An electronics box sits on two 45 mm square frame tubes. Angles at its ends hold its 2 mm floor 3 mm above the tubes, and the floor must not sag when its middle bolt, an M6, is tightened over each tube. Fill that gap.

Datum is the bolt, on the tube's centreline. The tube's top is flat for 41 mm across. Two nuts, 7.9 mm across, hang 2 mm below the floor, 20 mm either way along one of the tubes.

On that tube the same bolt also holds a stop button's plate on top of the floor. The button lies 38 mm to the side of the bolt and may be struck downward with 300 N. Dry, dusty hall; two pieces a year.

The piece fills a 3 mm gap under a bolt, so it is a flat 3 mm plate with a 6.6 mm hole. Its width is the only real choice.

The struck button tips its plate over the shim's edge, so a wider shim helps. At 30 mm wide the edge is 15 mm from the bolt, and the bolt is pulled with 300 × (38 - 15) / 15 = 460 N, little for an M6. Along the tube the hanging nuts begin 16 mm from the bolt. A 30 mm square clears them by 1 mm, fits the tube's flat top, and can go in either way round.

I have it laser-cut from 5052 sheet, which is sold at this thickness and won't corrode against aluminium. The corners are rounded to 3 mm, and tumbling takes off the burr so that it lies flat.

The model, in build123d:

```python
"""Floor shim."""

from collections import namedtuple
from build123d import *

ANGLE_T = 3
Z = Vector(0, 0, 1)
CUT, STAND = Mode.SUBTRACT, (Align.CENTER, Align.CENTER, Align.MIN)
PITCH = {2: 0.4, 3: 0.5, 4: 0.7, 5: 0.8, 6: 1, 8: 1.25}
CLEAR = {2: 2.4, 3: 3.4, 4: 4.5, 5: 5.5, 6: 6.6}
LEAD_IN = 0.3
Holes = namedtuple("Holes", "at way d depth kind through sink", defaults=("drill", True, 0))


def both(v):
    return -v, v


def seat(at, axis, x=None):
    """The place at a point with its z along an axis."""
    return Location(Plane(origin=at, z_dir=axis, x_dir=x))


def rod(d, at, way, length, mode=Mode.ADD):
    with Locations(*[seat(p, way) for p in (at if isinstance(at, list) else [at])]):
        Cylinder(d / 2, length, align=STAND, mode=mode)


def cut(*patterns):
    """Makes each pattern of holes in the piece that is being built."""
    for h in patterns:
        rod(h.d, h.at, h.way, h.depth, CUT)
        if h.kind == "tap" and not h.through:
            rod(h.d - PITCH[h.d], h.at, h.way, h.depth + 3 * PITCH[h.d], CUT)
        if mouth := h.sink or (h.d + 2 * LEAD_IN) * (h.kind in ("ream", "bore")):
            with Locations(*[seat(p, h.way) for p in h.at]):
                Cone(mouth / 2, h.d / 2 - 0.1, (mouth - h.d) / 2 + 0.1, align=STAND, mode=CUT)


def slab(plane, u, v, r=0):
    """A rectangle from u[0] to u[1] and v[0] to v[1] on a plane, with corners of radius r."""
    with BuildSketch(plane) as sketch:
        with Locations(((u[0] + u[1]) / 2, (v[0] + v[1]) / 2)):
            Rectangle(abs(u[1] - u[0]), abs(v[1] - v[0]))
        if r:
            fillet(sketch.vertices(), r)
    return sketch.sketch


with BuildPart() as shim:
    extrude(slab(Plane.XY, both(15), both(15), 3), ANGLE_T, dir=Z)
    cut(Holes([(0, 0, 0)], Z, CLEAR[6], ANGLE_T))

result = shim.part
```
